A folding drone arm is locked straight by a hand-turned screw that crosses its joint. Distances are from the arm's axis. The screw turns in a bronze bush with a 9 mm guide from 17.2 to 29.6 mm, then M8 thread to 34.6 mm. It enters a bronze seat with a 15° taper per side, mouth at 16.3 mm and 7.3 mm wide, whose axis lies 0.44 mm further inboard, so that locking draws the joint's end faces together. The rotor's lift then puts up to 650 N sideways on the tip. Four turns must free the arm, and the screw must never come out in the field. A knob with a 6.4 mm bore, 3.6 mm long, goes on its outer end at 39.8 mm. It is used daily in spray and dust; 960 a year.

Everything on this part must be true to one axis, so it is turned. Stainless 303 cuts cleanly and stands the spray.

A 3 mm point finds the seat before the 15° taper starts to draw. The taper runs from 4.6 to 7.3 mm in diameter and continues 1.5 mm beyond the seat's mouth, so the screw can go further as the parts wear.

Behind it a collar, 8.96 mm in diameter and 6 mm long, runs in the guide and keeps the side load off the thread. With 650 N at mid-seat, 3.3 mm from the end of the taper, the bending stress there is 650 × 3.3 / 38.7 mm³ = 55 MPa.

The screw goes in from the joint's inner side. After four turns, 5 mm, the collar meets the end of the guide. The tip is then 0.6 mm clear of the seat, and the screw is captive.

The outer end has a 6.48 mm knurl that bites into the knob, and an M4 thread for the screw that secures it.

The part in FreeCAD (millimetres):

```python
"""Lock screw. Taper, collar, M8 and a knurl for the knob; z is the distance from the arm's axis. It is screwed in from the inside, so it can't be lost."""

import math
import FreeCAD as App
import Part
from FreeCAD import Vector

PITCH = {3: 0.5, 4: 0.7, 5: 0.8, 6: 1.0, 8: 1.25}
DOWN = (0, 0, -1)


def tan(a):
    return math.tan(math.radians(a))


def half_section(points):
    """(radius, z) points, to be revolved about z."""
    corners = [Vector(r, 0, z) for r, z in points]
    return Part.Face(Part.makePolygon(corners + corners[:1]))


def hole(at, along, d, depth, thread=0):
    """One row of a hole table. thread: the tapped length; d is then the thread's size."""
    return dict(at=Vector(*at), along=Vector(*along), d=d, depth=depth, thread=thread)


def bores(holes):
    """What the holes of a table take away."""
    solids = []
    for h in holes:
        core = h["d"] - PITCH[h["d"]] if h["thread"] else h["d"]
        solids.append(Part.makeCylinder(core / 2, h["depth"], h["at"], h["along"]))
        if h["thread"]:
            solids.append(Part.makeCylinder(h["d"] / 2, h["thread"], h["at"], h["along"]))
    return solids


LOCK_D = 8
LOCK_TIP_Y, LOCK_TIP_D, LOCK_NOSE_D, LOCK_TAPER = 11.9, 3, 4.6, 15  # a point that finds the seat, then the taper
LOCK_SEAT_Y = 16.3
LOCK_DRAW = 0.4
LOCK_RESERVE = round(LOCK_DRAW / tan(LOCK_TAPER), 1)  # so far the screw can go on, to take up play and wear
LOCK_COLLAR_D, LOCK_COLLAR_L, LOCK_COLLAR_PLAY = 9, 6, 0.04  # the collar takes the side load off the thread, and ends the unscrewing against it
LOCK_RELIEF = (6.2, 2)
KNOB_H = 12
KNOB_Y = 28.6
KNOB_GRIP = 3.6
KNOB_DISH = 0.8
LOCK_KNURL_D = 6.48


def taper_d(y):
    """The locked screw's taper, at that distance from the arm's axis."""
    return LOCK_NOSE_D + 2 * (y - LOCK_NOSE_Y) * tan(LOCK_TAPER)


LOCK_NOSE_Y, LOCK_NECK_Y, LOCK_RUN_D = LOCK_TIP_Y + (LOCK_NOSE_D - LOCK_TIP_D) / 2, LOCK_SEAT_Y + LOCK_RESERVE, LOCK_COLLAR_D - LOCK_COLLAR_PLAY
LOCK_COLLAR_Y = round(LOCK_NECK_Y + (LOCK_RUN_D - taper_d(LOCK_NECK_Y)) / 2, 1)
LOCK_SHOULDER_Y, LOCK_END_Y = LOCK_COLLAR_Y + LOCK_COLLAR_L, KNOB_Y + KNOB_H - KNOB_DISH
LOCK_NOSE = [(LOCK_TIP_D, LOCK_TIP_Y), (LOCK_NOSE_D, LOCK_NOSE_Y), (taper_d(LOCK_NECK_Y), LOCK_NECK_Y), (LOCK_RUN_D, LOCK_COLLAR_Y), (LOCK_RUN_D, LOCK_SHOULDER_Y)]
LOCK_STEM = [(LOCK_D, LOCK_END_Y - KNOB_GRIP - 0.5), (LOCK_D - 1, LOCK_END_Y - KNOB_GRIP), (LOCK_KNURL_D, LOCK_END_Y - KNOB_GRIP), (LOCK_KNURL_D, LOCK_END_Y - 0.3), (LOCK_KNURL_D - 0.6, LOCK_END_Y)]
LOCK_END_HOLE = hole((0, 0, LOCK_END_Y), DOWN, 4, 9, 7.5)

neck, width = LOCK_RELIEF
relief = [(neck, LOCK_SHOULDER_Y), (neck, LOCK_SHOULDER_Y + width), (LOCK_D, LOCK_SHOULDER_Y + width)]
profile = half_section([(0, LOCK_TIP_Y), *[(d / 2, y) for d, y in (*LOCK_NOSE, *relief, *LOCK_STEM)], (0, LOCK_END_Y)])
screw = profile.revolve(Vector(0, 0, 0), Vector(0, 0, 1), 360)
screw = screw.cut(bores([LOCK_END_HOLE]))

result = screw
Part.show(result)
```
